This part holds a bicycle bell on the handlebar and carries everything else. Datum: the dome's vertical axis, with z = 0 at the centre of a 22.2 mm bar whose axis runs 6.8 mm to one side. It must go onto this bar from the side, and also grip 25.4 mm bars.

- Rotating base: sleeve bore 9.4 mm at z = 24.25, 9.15 at 35.8. Below it a recess, 35.8 mm across, turns round you down to z = 12.8. Two sprung bumps (tip R0.6, 50 degree flanks) at radius 15.5 mm must click every 6 degrees.
- Dome: 1 mm sheet, underside at z = 35.8, to be pinched tightly.
- Rivet from above: 5.5 mm neck to 7.5 mm under its head, 5.7 mm ribs to 21, 4.7 mm tip to 23.5.
- Screw M4 x 25, head 8 mm; nut 7 mm across flats, 2 mm thick; 375 N.

Knocks: 50 N down at the dome's edge, radius 21.5 mm; 100 N sideways on the dome, at z = 29.4; or 60 N down on the base's arm, at radius 33. Outdoors; 200,000 a year.

The band has to open over a bar and close again, so the part is conditioned PA6, moulded in one. The band is 11 mm wide and 1.9 mm thick, with a 22 mm bore and a 2 mm slit.

On thick bars the screw leans, so it runs in slots, and both seats are bevelled by 18 degrees beyond it. The nut's pocket is 7.2 mm across flats; two crush ribs, 6.6 mm apart, keep the nut in while the screw is out.

A 34.6 mm disc stands clear inside the turning recess and carries 60 dimples, 0.45 mm deep. The post is 9.1 mm thick. Its hole is 5.45 mm, tight on the rivet's ribs, but opens to 5.8 mm round the neck. The post stands 0.05 mm above the dome's underside, so its free top is squeezed and keeps the dome tight. A knock on the dome's edge, 1,075 N·mm, gives about 20 MPa there, and the 100 N from the side, 6.45 mm below the post's top, 645 N·mm, about 12 MPa; a knock on the arm bends the disc, and is to be tested.

The mould parts in the band's middle, with slides for the post side and the screw's seat.

The model, in FreeCAD:

```python
"""Bracket."""

import FreeCAD as App
import Part
from FreeCAD import Vector
from math import cos, radians, sin, tan

DRAFT, FIT_DRAFT, ROOT_R = 1.5, 0.6, 0.4
DOME_T = 1
FLOOR_Z = 17.4
DOME_HOLE = 5.8
SHANK_L = 21
NECK_L = 7.5  # below its plain neck, rolling raises ribs of 5.7 on the shank
BORE_D = 22  # 0.2 under the standard 22.2 handlebar; the band flexes to bars of 21.7 to 26
BAR_X, BAND_W, BAND_T, BAND_CROWN, BAND_EDGE_R = -6.8, 11, 1.9, 0.15, 0.6
LUG_W, LUG_ANGLE, LUG_R, SLIT_EDGE_R, SCREW_X = 10.4, 17, 1, 0.4, 9.8
SLIT = 2
DISC_Z, DISC_D, DISC_T, DISC_HUB_T = 24, 34.6, 2.2, 3.6
POST_D, POST_HOLE, POST_CORE = 9.1, 5.45, 5
NIP = 0.05  # round the rivet's neck the post is free; squeezed by so much, it springs the dome against the head
CLICKS, CLICK_R = 60, 15.5  # the dimples nearly touch, so that the bumps don't rest between them
DIMPLE, FLANK, PIP_R = 0.45, 50, 0.6
SEAT_Z, POCKET_AF, SEAT_D = 3.2, 7.2, 8.4  # flat seats for ISO 4035 M4 above the slit and ISO 7045 M4 below it
SEAT_FLAT, SEAT_BEVEL = 1.5, 18  # so far past the screw's axis the seats fall away, square to the screw on thick bars
CRUSH_GAP, CRUSH_R, CRUSH_H = 6.6, 0.5, 16  # two crush ribs hold the nut down while the screw is out
SLOT_W, SLOT_PLAY, SLOT_NUT_PLAY, SLOT_Z = 4.3, 1.2, 0.5, 1.2  # on thick bars the screw leans toward the bar at the slit
BASE_Z, RIM_Z = 12.8, 6.6  # the base above the bar's centre, the dome's rim above the base
RING_R = BORE_D / 2 + BAND_T
SLEEVE_Z = RIM_Z + FLOOR_Z - DOME_T
POST_H = BASE_Z + SLEEVE_Z + NIP - DISC_Z

ORIGIN, Y_AXIS, Z_AXIS = Vector(0, 0, 0), Vector(0, 1, 0), Vector(0, 0, 1)


def slope(length, angle):
    return length * tan(radians(angle))


def polygon(points):
    """A closed wire through the points."""
    return Part.makePolygon([Vector(*p) for p in points + points[:1]])


def slot_wire(start_x, end_x, width, z):
    """A level slot along x, with round ends about start_x and end_x."""
    r = width / 2
    return Part.Wire([
        Part.LineSegment(Vector(start_x, -r, z), Vector(end_x, -r, z)).toShape(),
        Part.Arc(Vector(end_x, -r, z), Vector(end_x + r, 0, z), Vector(end_x, r, z)).toShape(),
        Part.LineSegment(Vector(end_x, r, z), Vector(start_x, r, z)).toShape(),
        Part.Arc(Vector(start_x, r, z), Vector(start_x - r, 0, z), Vector(start_x, -r, z)).toShape(),
    ])


def pip(height):
    """A stud with a cone and a round tip at z = 0: the shape of the detent's bumps and dimples."""
    middle, end = radians(FLANK / 2), radians(FLANK)
    apex = PIP_R - PIP_R / cos(end)
    arc_end = Vector(PIP_R * sin(end), 0, PIP_R * (1 - cos(end)))
    tip = Part.Arc(ORIGIN, Vector(PIP_R * sin(middle), 0, PIP_R * (1 - cos(middle))), arc_end)
    flank = Part.makePolygon([
        arc_end,
        Vector((height - apex) / tan(end), 0, height),
        Vector(0, 0, height),
        ORIGIN,
    ])
    return Part.Face(Part.Wire([tip.toShape()] + flank.Edges)).revolve(ORIGIN, Z_AXIS, 360)


def lug_floors():
    """What lies between the head's seat and the nut's: flat toward the bar, bevelled toward the lugs' ends."""
    knee, run = SCREW_X + SEAT_FLAT, LUG_W / 2
    end_z = SEAT_Z - slope(run, SEAT_BEVEL)
    y = -LUG_W
    profile = polygon([
        (0, y, -SEAT_Z), (knee, y, -SEAT_Z), (knee + run, y, -end_z),
        (knee + run, y, end_z), (knee, y, SEAT_Z), (0, y, SEAT_Z),
    ])
    return Part.Face(profile).extrude(Vector(0, 2 * LUG_W, 0))


def hexagon(af, z):
    """A level hexagon about the screw, with corners on the x axis."""
    r = af / 2 / cos(radians(30))
    return polygon([(SCREW_X + r * cos(radians(a)), r * sin(radians(a)), z) for a in range(0, 360, 60)])


def nut_pocket():
    """A hexagonal well with two crush ribs, deep enough for the screw's end on the thinnest bar."""
    bottom_af = POCKET_AF - 2 * slope(SEAT_Z, FIT_DRAFT)
    top_af = bottom_af + 2 * slope(DISC_Z, FIT_DRAFT)
    well = Part.makeLoft([hexagon(bottom_af, 0), hexagon(top_af, DISC_Z)], True, True)
    rib_y = CRUSH_GAP / 2 + CRUSH_R
    ribs = [
        Part.makeCone(CRUSH_R, CRUSH_R / 2, CRUSH_H, Vector(SCREW_X, y, SEAT_Z))
        for y in (-rib_y, rib_y)
    ]
    return well.cut(lug_floors()).cut(ribs)


def screw_room():
    """The head's seat in the lower lug, and a slot through both lugs that shortens toward the nut."""
    slot = Part.makeLoft([
        slot_wire(SCREW_X - SLOT_PLAY, SCREW_X, SLOT_W, SLOT_Z),
        slot_wire(SCREW_X - SLOT_NUT_PLAY, SCREW_X, SLOT_W, SEAT_Z),
    ], True, True)
    lower_slot = Part.Face(slot_wire(SCREW_X - SLOT_PLAY, SCREW_X, SLOT_W, -SEAT_Z)).extrude(
        Vector(0, 0, SLOT_Z + SEAT_Z)
    )
    seat = Part.makeCylinder(SEAT_D / 2, 3 * RING_R, Vector(SCREW_X, 0, -3 * RING_R)).cut(lug_floors())
    return slot.fuse(lower_slot).fuse(seat)


lug_end = SCREW_X + LUG_W / 2

# Lugs and neck, round about the screw and the post; the lower lug slants down to the band
heel_x = BAR_X + (RING_R - BAND_CROWN) * sin(radians(LUG_ANGLE))
heel_z = -(RING_R - BAND_CROWN) * cos(radians(LUG_ANGLE))
toe_z = heel_z + slope(lug_end + 1 - heel_x, LUG_ANGLE)
rise = slope(LUG_W, DRAFT)  # the underside's draft, square to its slant
half = Part.Face(polygon([
    (heel_x, 0, heel_z), (lug_end + 1, 0, toe_z), (lug_end + 1, 0, DISC_Z), (-LUG_W, 0, DISC_Z), (-LUG_W, 0, 0),
])).extrude(Vector(-rise * sin(radians(LUG_ANGLE)), LUG_W, rise * cos(radians(LUG_ANGLE))))
outline = half.fuse(half.mirror(ORIGIN, Y_AXIS))
bracket = Part.Face(slot_wire(0, SCREW_X, LUG_W, -RING_R)).extrude(Vector(0, 0, RING_R + DISC_Z - 1))
bracket = bracket.common(outline)
bracket = bracket.makeFillet(LUG_R, [
    e for e in bracket.Edges
    if e.CenterOfMass.x > 0 and e.CenterOfMass.z < 0 and abs(e.CenterOfMass.y) > 1
])

# Disc with its dimples, and the post
disc = Part.Face(polygon([
    (0, 0, DISC_Z - DISC_HUB_T), (DISC_D / 2, 0, DISC_Z - DISC_T), (DISC_D / 2, 0, DISC_Z), (POST_D / 2, 0, DISC_Z),
    (POST_D / 2 - slope(POST_H, FIT_DRAFT), 0, DISC_Z + POST_H), (0, 0, DISC_Z + POST_H),
])).revolve(ORIGIN, Z_AXIS, 360)
disc = disc.makeFillet(ROOT_R, [
    e for e in disc.Edges
    if isinstance(e.Curve, Part.Circle) and abs(e.Curve.Radius - POST_D / 2) < 0.01
])
dimple = pip(DIMPLE).translated(Vector(CLICK_R, 0, DISC_Z - DIMPLE))
dimples = [dimple.rotated(ORIGIN, Z_AXIS, i * 360 / CLICKS) for i in range(CLICKS)]
bracket = bracket.fuse(disc).cut(dimples)

# The rivet's hole: clear of its neck, tight on its ribs, then a tapered core down to the band
head_z = DISC_Z + POST_H + DOME_T
seat_floor = head_z - SHANK_L - 1
rivet_hole = Part.Face(polygon([
    (0, 0, seat_floor / 2),
    (POST_CORE / 2 - slope(seat_floor / 2, FIT_DRAFT), 0, seat_floor / 2),
    (POST_CORE / 2, 0, seat_floor),
    (POST_HOLE / 2, 0, seat_floor),
    (POST_HOLE / 2, 0, head_z - NECK_L),
    (DOME_HOLE / 2, 0, head_z - NECK_L),
    (DOME_HOLE / 2 + slope(NECK_L, FIT_DRAFT), 0, head_z),
    (0, 0, head_z),
])).revolve(ORIGIN, Z_AXIS, 360)
bracket = bracket.cut(rivet_hole)

# Band, crowned from its middle
bar_centre = Vector(BAR_X, 0, 0)
side = RING_R - BAND_CROWN
band = Part.Face(polygon([
    (BAR_X, -BAND_W / 2, 0), (BAR_X + side, -BAND_W / 2, 0), (BAR_X + RING_R, 0, 0),
    (BAR_X + side, BAND_W / 2, 0), (BAR_X, BAND_W / 2, 0),
])).revolve(bar_centre, Y_AXIS, 360)
band = band.makeFillet(BAND_EDGE_R, [
    e for e in band.Edges
    if isinstance(e.Curve, Part.Circle) and abs(abs(e.CenterOfMass.y) - BAND_W / 2) < 0.01
])
bracket = bracket.fuse(band)

# Bore and slit, with the slit's edges rounded
mouth = BORE_D / 2 + slope(BAND_W, FIT_DRAFT)
bore = Part.Face(polygon([
    (BAR_X, -BAND_W, 0), (BAR_X + mouth, -BAND_W, 0), (BAR_X + BORE_D / 2, 0, 0),
    (BAR_X + mouth, BAND_W, 0), (BAR_X, BAND_W, 0),
])).revolve(bar_centre, Y_AXIS, 360)
mouth = SLIT / 2 + slope(BAND_W, FIT_DRAFT)
slit = Part.Face(polygon([
    (0, -BAND_W, -mouth), (0, 0, -SLIT / 2), (0, BAND_W, -mouth),
    (0, BAND_W, mouth), (0, 0, SLIT / 2), (0, -BAND_W, mouth),
])).extrude(Vector(lug_end + 1, 0, 0))
bracket = bracket.cut(bore).cut(slit)
bracket = bracket.makeFillet(SLIT_EDGE_R, [
    e for e in bracket.Edges
    if 0 < e.CenterOfMass.x < lug_end and abs(e.CenterOfMass.z) < SLIT and e.BoundBox.YLength > 0.1
])

result = bracket.cut(nut_pocket()).cut(screw_room()).removeSplitter()
Part.show(result)
```
